- The upper half of a swivel joint in an arm that carries a control box. In one joint it turns in a fixed socket and bears the arm's weight; in the other the socket turns, and the box hangs from this part.
- Datum: the mouth of the socket below it. The socket is 72 mm outside, with a bore of 46 mm, 70 mm deep.
- An M12 stop screw enters through the socket's wall, 19 mm below the mouth, and ends 11 mm from the axis. It must allow a quarter turn and keep the spigot from lifting out.
- A clamping screw presses on the spigot 40 mm below the mouth.
- On top, 78 mm above the mouth, a stainless square tube of 57.15 mm is welded on.
- Two leads, 8 and 6 mm thick, run through the axis.
- Bending moment: 183 N m.
- 80 a year.

One turned piece of 304 bar serves as bearing, collar and weld seat. The shaft is 45.92 mm, 0.08 mm under the socket's bore, and goes 50 mm in. That takes it past the clamping screw but not to the floor, so the arm's weight rests on the 72 mm collar. The top ends in a disc of 84 mm, 8 mm thick, because the tube is about 78 mm across its corners. A 20 mm bore takes the leads, which need 14 mm side by side. The slot below opens the bore, but the stop screw's end, 11 mm from the axis, stays 1 mm outside it; in a 26 mm bore it would stand 2 mm inside and could chafe the leads. The slot's edges in the bore are broken by 0.5 mm.

A slot milled from the side does two jobs. It is 12.4 mm high, so the 12 mm stop screw holds spigot and socket together and carries the hanging box. It is cut away over one quadrant and some 6 mm beyond it on each side, for half the screw's width, so the screw has 90° of turn between its two ends.

The slot runs from 12.8 to 25.2 mm below the mouth and the screw from 13 to 25 mm, so with the collar seated there is 0.2 mm of play above the screw and 0.2 mm below. A slot that ended at 25.0 mm, level with the screw, would have no play below it, and a small error in either height would make the joint bind. The hanging box sinks by this 0.2 mm until its screw rests in the slot.

The slot is the weak section. I estimate that about 2,700 mm³ of section modulus remains there, which gives 183,000 / 2,700 = 68 MPa, still well within the steel.

The part in build123d (millimetres):

```python
"""Swivel spigot."""

from build123d import *

SPIGOT = 0.08
X = Vector(1, 0, 0)
SWIVEL = (72, 70)
SWIVEL_BORE = (46, 20)  # the socket's, and the leads' passage, which stays inside the stop screw's end
SWIVEL_CAP = (84, 8)
STOP_D = 12
STOP_SLOT = 12.4
STOP_Z = 51


def outline(points):
    return Face(Wire.make_polygon(points))


def stepped(start, outside, inside=(), edge=0.5):
    """Half section of a turned piece. Steps are (diameter, z at which it ends), from z = start; every outer corner has a lead-in chamfer."""
    def chain(steps):
        return [Vector(d / 2, z) for (d, end), begin in zip(steps, [start, *(z for _, z in steps)]) for z in (begin, end)]
    corners, points = chain(outside) + chain(inside or [(0, outside[-1][1])])[::-1], []
    for before, here, after in zip(corners[-1:] + corners, corners, corners[1:] + corners[:1]):
        size = min(edge, 0.4 * (here - before).length, 0.4 * (after - here).length)
        if here.X > 0 and size > 0.1 and (here - before).cross(after - here).Z > 0:
            points += [here + (before - here).normalized() * size, here + (after - here).normalized() * size]
        else:
            points.append(here)
    return Plane.XZ * outline(points)


def turned_spigot():
    top = SWIVEL[1] + SWIVEL_CAP[1]
    with BuildPart(mode=Mode.PRIVATE) as spigot:
        revolve(stepped(20 - SWIVEL[1], [(SWIVEL_BORE[0] - SPIGOT, 0), SWIVEL, (SWIVEL_CAP[0], top)], [(SWIVEL_BORE[1], top)], 1))
    return spigot.part


def stop_slot():
    """Floor of the slot in which the stop screw has a quarter turn: from the slot's round end to this floor."""
    with BuildSketch(Plane.YZ.offset(-STOP_D / 2), mode=Mode.PRIVATE) as floor:
        with Locations(((SWIVEL_BORE[0] - STOP_SLOT) / 2, STOP_Z - SWIVEL[1])):
            SlotOverall(SWIVEL_BORE[0], STOP_SLOT)
    return floor.sketch.face()


with BuildPart() as spigot:
    add(turned_spigot())
    extrude(stop_slot(), amount=SWIVEL_BORE[0], dir=X, mode=Mode.SUBTRACT)  # its edges in the bore are broken by 0.5, which is left out here

result = spigot.part
```
